The battery pack of a racing quadcopter is strapped onto its flat top plate and must not slide in hard turns. Two pads carry its front; this one carries the rear, on the centreline.

Datum: x forward from the craft's middle, y left, heights from the plate. The strap's rear edge is at x = 11.4, and the plate ends at about x = -12.7. On the centreline an opening in the plate begins at about x = 9.6 and runs forward from there; the pad needs plate under all of it. Two screw heads of 3.6 mm, 1.3 mm high, stand at (3.75, ±12.75). Others on the same plate are 1.65 mm high, and the pack must clear them all. The pack weighs 100 g.

The pad is glued on, stays outdoors and is seen from above, where the craft's decoration calls for a leaf pointing forward. We make 200 craft a year.

Grip and height decide this piece. EPDM rubber holds a smooth pack and stands sun and weather. At 2 mm thick it lifts the pack 0.35 mm above the highest screw heads, so the strap presses the pack onto rubber and not onto steel.

The leaf runs from x = -7 to about 8 and is some 18 mm wide. That keeps it behind the plate's opening and the strap and between the two nearby screws, and still leaves about 1.6 cm² for glue and grip.

It is cut by laser from sheet. The saw-edged outline then costs no more than a plain one, and 200 a year need no die. The leaf's points and notches are rounded, most by 0.5 to 0.8 mm, since sharp points of rubber would peel first. The outline is the same on both sides of the centreline, so either face can be glued down.

CAD program (build123d, mm):

```python
"""Leaf pad."""

import math
from build123d import *

LEAF_PAD_HALF = [(8.3, 0, 0.6), (5, 2.2, 0.5), (5.9, 4.7, 0.6), (3.2, 4.6, 0.5), (3.9, 7.4, 0.6), (1.2, 6.8, 0.5), (0, 9.2, 0.8), (-3.6, 7.4, 1.5),
                 (-3.6, 5, 0.8), (-6.5, 3, 2), (-7, 0, 3)]
PAD_T = 2


def both_sides(half):
    return half + [(x, -y, r) for x, y, r in reversed(half) if y]


def outline(corners):
    """A face from corners (x, y, radius). Two radii that want more than their edge's length share it."""
    points, count = [Vector(x, y) for x, y, _ in corners], len(corners)
    ways = [((points[k - 1] - p).normalized(), (points[(k + 1) % count] - p).normalized()) for k, p in enumerate(points)]
    halves = [math.radians(a.get_angle(b)) / 2 for a, b in ways]
    wants = [c[2] / math.tan(h) for c, h in zip(corners, halves)]
    shares = [min(1, (points[k] - points[k - 1]).length / max(wants[k] + wants[k - 1], 1e-9)) for k in range(count)]
    cuts = [w * min(shares[k], shares[(k + 1) % count]) for k, w in enumerate(wants)]
    edges = []
    for k, (p, (a, b), h, cut) in enumerate(zip(points, ways, halves, cuts)):
        last = points[k - 1] + ways[k - 1][1] * cuts[k - 1]
        if (p + a * cut - last).length > 1e-6:
            edges.append(Edge.make_line(last, p + a * cut))
        if cut > 1e-6:
            edges.append(Edge.make_three_point_arc(p + a * cut, p + (a + b).normalized() * cut * (1 - math.sin(h)) / math.cos(h), p + b * cut))
    face = Face(Wire(edges))
    return face if face.normal_at().Z > 0 else -face


corners = both_sides(LEAF_PAD_HALF)

with BuildPart() as part:
    with BuildSketch():
        add(outline(corners))
    extrude(amount=PAD_T)

result = part.part
```
